Four power cores leave the top of a servo motor's moulded body here. The part guides them out and contains the epoxy that seals and anchors them.

- Datum: the floor of the seat, at its middle; x across the motor, y toward its front.
- Seat in the body: 19.2 x 10.7 mm, 3 mm deep, with a notch 5 mm long in y beside one short end. Its floor opens into a pocket of about 17 x 9 mm, which is potted too.
- Cores: 2.2 mm across, the three phases insulated with ETFE, in a row along x at ±1.9 and ±5.7 mm.
- An earth terminal's barrel, 3.4 mm across, rises 2.2 mm above the datum at x = -5.7, y = 1.6.
- Room: up to 20 mm above the datum.
- Loads: handling pulls on the cores. IP55, up to about 110 °C, live cores inside, so it mustn't feed a flame.
- 20,000 a year.

The part is a potting cup turned upside down: open below, six holes in its roof. I mould it in PBT-GF30 V0, which takes the heat and doesn't feed a flame, in a plain two-plate mould.

- **Outside:** 19 x 10.5 mm at the foot leaves 0.1 mm all round in the seat for adhesive. The gate is at the foot's short end, where the notch hides its stub.
- **Height 16.5 mm:** the hollow is 14.2 mm deep, so the epoxy grips a long stretch of each core and also covers the earth terminal's barrel. Epoxy doesn't bond to plain ETFE, so the phase cores must be etched over that stretch before they are potted.
- **Walls and roof 1.5 mm:** even thickness; the sides have 0.5° of draft outside and 0.75° inside.
- **Holes 2.4 mm:** 0.1 mm of clearance round each core, with 1.4 mm of roof between neighbours.

The outside has a small step at 10 mm, and the roof is sunk by 0.8 mm within a rim.

Once the cup stands in its seat, the 0.1 mm gaps round the cores are too narrow to fill it through. So the roof has two more holes of 1.6 mm, at x = ±3.8, y = 2.4, which leave 1.1 mm of roof to the core holes. With the roof up, the filling needle goes in at x = 3.8, clear of the earth terminal's barrel, and the air leaves by the other hole. The cup is full when epoxy stands in both, which also closes them.

CAD program (build123d, mm):

```python
"""Power outlet."""

from build123d import *

INNER_DRAFT = 3
PIN_DRAFT = 0.5
TOWER_W = 19
TOWER_L = 10.5
TOWER_H = 16.5
TOWER_STEP = 10
TOWER_RIM = 0.8
OUTLET_WALL, CORE_WIRE_D, CORE_WIRE_PITCH = 1.5, 2.2, 3.8
CORE_WIRES = [(1.5 - k) * CORE_WIRE_PITCH for k in range(4)]
POUR_HOLES, POUR_HOLE_D = [(-CORE_WIRE_PITCH, 2.4), (CORE_WIRE_PITCH, 2.4)], 1.6  # for the air and for the filling needle
UP = (Align.CENTER, Align.CENTER, Align.MIN)
CUT = Mode.SUBTRACT


def level(z):
    return Plane.XY.offset(z)


def outlet_room(width, length, height):
    """The hollow of a cable outlet that stands on z = 0."""
    with BuildPart() as p:
        with BuildSketch():
            RectangleRounded(width - 2 * OUTLET_WALL, length - 2 * OUTLET_WALL, 0.8)
        extrude(amount=height - OUTLET_WALL, taper=PIN_DRAFT * 1.5)
    return p.part


with BuildPart() as p:
    with BuildSketch():
        RectangleRounded(TOWER_W, TOWER_L, 0.7)
    extrude(amount=TOWER_STEP, taper=PIN_DRAFT)
    with BuildSketch(level(TOWER_STEP)):
        RectangleRounded(TOWER_W - 0.4, TOWER_L - 0.4, 0.6)
    extrude(amount=TOWER_H - TOWER_STEP, taper=PIN_DRAFT)
    add(outlet_room(TOWER_W, TOWER_L, TOWER_H - TOWER_RIM), mode=CUT)
    with BuildSketch(level(TOWER_H)):
        RectangleRounded(TOWER_W - 2.8, TOWER_L - 2.8, 0.6)
    extrude(amount=-TOWER_RIM, taper=INNER_DRAFT, mode=CUT)
    with Locations([(x, 0) for x in CORE_WIRES]):
        Cylinder(CORE_WIRE_D / 2 + 0.1, TOWER_H, align=UP, mode=CUT)
    with Locations(POUR_HOLES):
        Cylinder(POUR_HOLE_D / 2, TOWER_H, align=UP, mode=CUT)

result = p.part
```
